- The user pulls this to unlatch and draw out an optical module, with 30 N at most and 2 mm of travel before the module follows.
- Datum: midway between two steel arms, at their anchor holes; x toward the user, z up, in mm.
- Arms: 0.4 thick, centred on y ±8.025, z ±3 as far as x 2, then only below z 0, ending at x 6.8. Each has two 1.4 mm holes at x 0, z ±1.4. A steel strip joins them at z −3.8 from x 2.
- Module nose between them: 13.6 wide, to x 5.3. The housing behind starts at x −2.9; a cap overhangs at z 4.
- Duplex LC plugs, up to 13 wide, stand out 30 from the nose. Their 2 mm cables leave at z 0.2.
- Neighbouring modules limit it to z −5.9 to 5.6 and 20.5 wide.
- It must bend aside for cables. Yearly need: 100,000.

It has to flex beside cables yet pull hard, so it is TPU, injection moulded straight over the arms. The material flows through the four holes and locks there: 15 N a side on two keys in double shear is 2.4 MPa.

Round the anchor holes the cheeks are 2 mm thick, with about 0.9 mm outside the steel and 0.7 mm inside; they clear the nose by at least 0.25 mm. They start 0.2 mm from the housing and stay 0.2 mm under the cap.

Two rails, 1.4 mm thick and 15.5 mm apart, pass the plugs. Their smallest section is about 1.4 x 2.6 mm, so 15 N gives 4 MPa. The grip begins 36 mm beyond the nose, clear of the boots, and its underside lies 0.25 mm above the cables. It is dished 0.9 mm for a finger. The outer faces draft 0.6° both ways from the parting plane.

CAD program (CadQuery, mm):

```python
"""Pull tab. Its origin lies where it grips the slider."""

import cadquery as cq

WIDTH, HEIGHT = 18.35, 8.5
HALF = WIDTH / 2
EDGE_R = 0.2
BELLY = 1.2
CAP_X, CAP_Z = (68.7, 77.3), (8.4, 9.8)
PLAY = 0.1
CORNER_R = 0.5
STRIP, BEND_R, OUTLINE_R = 0.4, 0.4, 0.2
ARM_Z, DIP = (1.4, 7.4), 0.9
ARM_MID = sum(ARM_Z) / 2
ARM_Y = HALF - PLAY / 2 - STRIP / 2
DIP_Y = ARM_Y - DIP
ARM_X = (64.2, 80.3)  # the straight end of the arm, which the tab grips
KEY_D, KEY_X, KEY_Z = 1.4, 73.5, (3, 5.8)  # holes that anchor the tab
SPRING_Z = 0.6
BRIDGE_X = (75.5, ARM_X[1])
FOLD_R = BEND_R + STRIP / 2
FOLD_Y, FOLD_Z = DIP_Y - FOLD_R, SPRING_Z + FOLD_R
TAB_X, TAB_R, TAB_PARTING, TAB_DRAFT = (70.8, 125), 4, 6.1, 0.6
CHEEK_END, CHEEK_Z, CHEEK_T, CHEEK_R, RAIL_T, RAIL_Z = 81.8, (-1.1, 8.2), 2, 2.5, 1.4, 5.3
WAVE_TOP = [(85, CHEEK_Z[1]), (97, 6.35), (111, 8.45)]
WAVE_LOW = [(85.5, 4.3), (96, 3.1), (111, 5.85)]
GRIP_X, GRIP_R, GRIP_STEP, DISH_X, DISH_DEPTH = 114.8, 2, 0.5, 117, 0.9
ANCHOR = cq.Vector(KEY_X, 0, ARM_MID)


def pad(xs, width, zs, r=0, draft=0):
    """Extrudes a rectangle from zs[0] to zs[1]; with draft it narrows on the way."""
    plan = cq.Sketch().rect(xs[1] - xs[0], width)
    if r:
        plan = plan.vertices().fillet(r).reset()
    return (
        cq.Workplane("XY", origin=(sum(xs) / 2, 0, zs[0]))
        .placeSketch(plan)
        .extrude(zs[1] - zs[0], taper=draft)
    )


def make_slider():
    """The ends of the slider's two arms, with the bridge that joins them."""
    r = OUTLINE_R
    arm = (
        cq.Workplane("XZ", origin=(0, DIP_Y + STRIP / 2, 0))
        .moveTo(ARM_X[0], ARM_Z[0])
        .lineTo(BRIDGE_X[0] - r, ARM_Z[0])
        .tangentArcPoint((r, -r))
        .lineTo(BRIDGE_X[1], FOLD_Z)
        .lineTo(BRIDGE_X[1], ARM_MID - r)
        .tangentArcPoint((-r, r))
        .lineTo(BRIDGE_X[0] + r, ARM_MID)
        .tangentArcPoint((-r, r))
        .lineTo(BRIDGE_X[0], ARM_Z[1] - r)
        .tangentArcPoint((-r, r))
        .lineTo(ARM_X[0], ARM_Z[1])
        .close()
        .pushPoints([(KEY_X, z) for z in KEY_Z])
        .circle(KEY_D / 2)
        .extrude(STRIP)
    )

    # The legs fold inward into the bridge
    outer_r = BEND_R + STRIP
    bridge = (
        cq.Workplane("YZ", origin=(BRIDGE_X[0], 0, 0))
        .moveTo(0, SPRING_Z - STRIP / 2)
        .lineTo(FOLD_Y, SPRING_Z - STRIP / 2)
        .tangentArcPoint((outer_r, outer_r))
        .lineTo(DIP_Y + STRIP / 2, ARM_Z[0])
        .lineTo(DIP_Y - STRIP / 2, ARM_Z[0])
        .lineTo(DIP_Y - STRIP / 2, FOLD_Z)
        .tangentArcPoint((-BEND_R, -BEND_R))
        .lineTo(0, SPRING_Z + STRIP / 2)
        .close()
        .extrude(BRIDGE_X[1] - BRIDGE_X[0])
    )
    return arm.union(bridge).mirror("XZ", union=True)


def on_rim(edge):
    """True for the edges where the drafted sides meet the wavy top, the underside and the end by the housing."""
    middle = edge.Center()
    span = edge.endPoint() - edge.startPoint()
    if abs(middle.z - TAB_PARTING) < 0.01:
        return False
    if middle.x > TAB_X[1] - TAB_R - 1:
        return abs(span.z) < 0.1
    return abs(span.y) < 1


def tab_form():
    top, low = WAVE_TOP[-1][1], WAVE_LOW[-1][1]
    tab = (
        cq.Workplane("XZ", origin=(0, WIDTH, 0))
        .moveTo(*WAVE_LOW[0])
        .spline(WAVE_LOW[1:], tangents=[(1, 0), (1, 0)], includeCurrent=True)
        .lineTo(TAB_X[1] + 1, low)
        .lineTo(TAB_X[1] + 1, top)
        .lineTo(*WAVE_TOP[-1])
        .spline(WAVE_TOP[-2::-1], tangents=[(-1, 0), (-1, 0)], includeCurrent=True)
        .lineTo(TAB_X[0] + CORNER_R, CHEEK_Z[1])
        .tangentArcPoint((-CORNER_R, -CORNER_R))
        .lineTo(TAB_X[0], CHEEK_Z[0] + CORNER_R)
        .tangentArcPoint((CORNER_R, -CORNER_R))
        .lineTo(CHEEK_END - CHEEK_R, CHEEK_Z[0])
        .tangentArcPoint((CHEEK_R, CHEEK_R))
        .lineTo(CHEEK_END, WAVE_LOW[0][1] - CHEEK_R)
        .tangentArcPoint((CHEEK_R, CHEEK_R))
        .close()
        .extrude(2 * WIDTH)
    )

    # From above: two rails and the grip, drafted both ways from the parting
    upper, lower = (
        pad((0, TAB_X[1]), WIDTH, (TAB_PARTING, z), r=TAB_R, draft=TAB_DRAFT)
        for z in (TAB_PARTING + HEIGHT, TAB_PARTING - HEIGHT)
    )
    tab = tab.intersect(upper.union(lower))
    tab = tab.edges().filter(on_rim).fillet(EDGE_R)
    tab = tab.cut(pad((0, GRIP_X - GRIP_R), WIDTH - 2 * CHEEK_T, (CAP_Z[1], -BELLY), draft=TAB_DRAFT))
    for x, z in ((CAP_X[1] - GRIP_R / 2, RAIL_Z), (CHEEK_END, 0)):
        tab = tab.cut(pad((x, GRIP_X), WIDTH - 2 * RAIL_T, (CAP_Z[1], z), r=GRIP_R))

    # The grip steps down between the rails, and is dished for a finger
    for x, depth in ((GRIP_X - 3 * GRIP_R, GRIP_STEP), (DISH_X, DISH_DEPTH)):
        tab = tab.cut(pad((x, TAB_X[1] - RAIL_T), WIDTH - 2 * RAIL_T, (top, top - depth), r=TAB_R - RAIL_T))
    return tab


result = tab_form().cut(make_slider()).translate(-ANCHOR)
```
